A slide with a soldering iron tilts by hand between two supports; this is the one on the operator's side. Take the pivot as datum: x right, y to the rear, z up.

The slide's flat side is at y -20 and bears on your piece. A shoulder screw, 6 mm in diameter and 3 mm long under its head, is the pivot. An M5 clamp screw with a 10 mm washer sits in the slide 36 mm from the pivot, straight above it when the slide is upright. It swings 48 degrees to the left. Your piece must stop the slide at upright; the far end is stopped elsewhere.

The base's top is at z -15, with M4 threads at x -38 and 15.5, y -10. The other support begins at y 0.2. The slide's lower end sweeps a radius of 9.2 mm about the pivot. Your share of the worst load is 5 N m about the pivot, held by friction. Solder splashes and flux occur. Make 200 a year.

Flux and constant handling rule out paint on a clamped face, so the cheek is 2.5 mm stainless 304, laser-cut with one fold. The 3 mm shoulder leaves it 0.5 mm of play, so the pivot turns while the M5 screw does the clamping.

The arc slot is 5.5 mm wide at 36 mm radius. It starts straight above the pivot, which gives the upright stop, and runs 70 degrees, well past the 48 needed. Holding 5 N m there takes 140 N of friction, or about 930 N of clamping at a coefficient of 0.15. The outline follows a 48 mm radius and leaves 9 mm of metal outside the slot.

The foot folds inwards and ends 0.2 mm short of the middle. Its top is 12.5 mm below the pivot, 3.3 mm clear of the slide's end. A tail carries it to x 22, so the right-hand screw stands beyond the upright's edge. Two 1.5 mm holes are drilled, being too small for the laser.

The part in build123d (millimetres):

```python
"""Front cheek."""

import math
from typing import NamedTuple
from build123d import *

X, Y, Z = Vector(1, 0, 0), Vector(0, 1, 0), Vector(0, 0, 1)
PITCH = {2.5: 0.45, 3: 0.5, 4: 0.7, 5: 0.8, 6: 1.0}  # ISO metric coarse
CLEAR = {2.5: 2.9, 3: 3.4, 4: 4.5, 5: 5.5}  # ISO 273, medium
LEAD_IN = 0.4  # chamfer at the mouth of a seat
POINT = 0.3  # length of a drill's point, in diameters


class Bore(NamedTuple):
    """A hole that starts at a point and runs along a direction; kind is drill, tap or ream; sink is a counterbore's diameter and depth."""
    kind: str
    d: float
    depth: float
    at: Vector
    way: Vector
    through: bool = False
    sink: tuple = ()
    fine: float = 0

    @property
    def pitch(self):
        return self.fine or PITCH[self.d]

    @property
    def drill(self):
        return {"drill": self.d, "ream": round(self.d - 0.15, 2)}.get(self.kind) or self.d - self.pitch

    @property
    def drilled(self):
        return self.depth + (0 if self.kind == "drill" or self.through else 1 if self.kind == "ream" else 3 * self.pitch)


def bores(kind, d, depth, way, *points, **more):
    return [Bore(kind, d, depth, Vector(p), way, **more) for p in points]


def facing(at, z, x=None):
    return Location(Plane(Vector(at), x_dir=x, z_dir=z))


BASE_T = 15
FOOT_H = 12
DECK = FOOT_H + BASE_T
SHEET, STOUT = 1.5, 2.5  # painted and stainless sheet; each is bent to a radius of one thickness
PIVOT = Vector(4, 123, 42)
PLATE_W = 40
EDGE = PLATE_W / 2
CHEEK_SEAM, CHEEK_R, CHEEK_BACK, ARC_R, ARC_SPAN, ARC_W = 0.2, 48, 10, 36, 70, 5.5
CHEEK_DOTS = [(-40, 7), (-36.5, 7)]
TRUNNION_D = 6
BRACKET_TAIL, BRACKET_SCREWS = 22, [(x, y) for x in (-38, 15.5) for y in (-10, 10)]
BRIDGE_T = 3
CHEEK_HOLES = {"dots": bores("drill", 1.5, STOUT, Y, *[(x, -EDGE - STOUT, z) for x, z in CHEEK_DOTS], through=True)}


def outline(*corners):
    """A face through (x, y) corners; a third number rounds that corner."""
    face = Face(Wire.make_polygon([c[:2] for c in corners]))
    for x, y, *radius in corners:
        if radius:
            face = face.fillet_2d(radius[0], [face.vertices().sort_by_distance((x, y, 0))[0]])
    return face if face.normal_at().Z > 0 else -face


def inside(line, t):
    """The line that runs t to the left of this one."""
    points = [Vector(p) for p in line]
    lefts = [Z.cross(b - a).normalized() for a, b in zip(points, points[1:])]
    return [tuple(p + (a + b) * (t / (1 + a.dot(b))))[:2] for p, a, b in zip(points, lefts[:1] + lefts, lefts + lefts[-1:])]


def folded(line, t=SHEET):
    """The section of a sheet that lies to the left of the line, bent to a radius of one thickness."""
    near, far = list(line), inside(line, t)
    for k in range(1, len(line) - 1):
        left = (Vector(line[k]) - Vector(line[k - 1])).cross(Vector(line[k + 1]) - Vector(line[k])).Z > 0
        near[k], far[k] = (*near[k], 2 * t if left else t), (*far[k], t if left else 2 * t)
    return outline(*near, *far[::-1])


def span(face, axis, ends, mode=Mode.ADD):
    """Extrudes a face drawn in (y, z), (x, z) or (x, y) along x, y or z from one coordinate to another."""
    plane, way = {"x": (Plane.YZ.offset(ends[0]), X), "y": (Plane.XZ.offset(-ends[0]), Y), "z": (Plane.XY.offset(ends[0]), Z)}[axis]
    extrude(plane * face, amount=abs(ends[1] - ends[0]), dir=way * math.copysign(1, ends[1] - ends[0]), mode=mode)


def pierce(d, *places):
    """Round holes through a sheet, along the z of each place."""
    with Locations(*places):
        Cylinder(d / 2, 2.2 * BRIDGE_T, mode=Mode.SUBTRACT)


def drill(table):
    """Cuts a table of bores; threads are drawn at their major diameter, and blind holes end in the drill's point."""
    for b in (b for group in table.values() for b in group):
        r, core = b.d / 2, b.drill / 2
        mouth = [(b.sink[0] / 2, 0), (b.sink[0] / 2, b.sink[1]), (r, b.sink[1])] if b.sink else [(r + LEAD_IN, 0), (r, LEAD_IN)] if b.kind == "ream" else [(r, 0)]
        end = [(0, b.depth)] if b.through else [(core, b.depth), (core, b.drilled)] * (b.kind != "drill") + [(0, b.drilled + POINT * b.drill)]
        with Locations(facing(b.at, b.way)):
            add(Solid.revolve(Plane.XZ * outline((0, 0), *mouth, (r, b.depth), *end), 360, Axis.Z), mode=Mode.SUBTRACT)


def cheek_blank(slot_span):  # the bracket is two cheeks whose feet meet, as a brake can't fold so deep a U
    """Its origin is the pivot; it stands square to the base."""
    floor, out, flat = DECK - PIVOT.Z, EDGE + STOUT, EDGE - STOUT
    with BuildPart() as cheek:
        span(folded([(-out, CHEEK_R), (-out, floor), (-CHEEK_SEAM, floor)], STOUT), "x", (-CHEEK_R, CHEEK_BACK))
        with BuildSketch(Plane.XZ):
            Circle(CHEEK_R)
            add(outline((-CHEEK_R, 0), (-CHEEK_R, floor), (CHEEK_BACK, floor), (CHEEK_BACK, CHEEK_R, 2), (0, CHEEK_R), (0, 0)))
        extrude(amount=out, mode=Mode.INTERSECT)
        span(outline((0, -flat), (BRACKET_TAIL, -flat, 2), (BRACKET_TAIL, -CHEEK_SEAM), (0, -CHEEK_SEAM)), "z", (floor, floor + STOUT))
        with BuildSketch(Plane.XZ):
            SlotArc(Edge.make_circle(ARC_R, start_angle=90, end_angle=90 + slot_span), ARC_W)
            Circle(TRUNNION_D / 2 + 0.1)
        extrude(amount=out, mode=Mode.SUBTRACT)
        pierce(CLEAR[4], *[Pos(x, y, floor) for x, y in BRACKET_SCREWS if y < 0])
    return cheek.part


with BuildPart() as cheek:
    add(cheek_blank(ARC_SPAN))
    drill(CHEEK_HOLES)

result = cheek.part
```
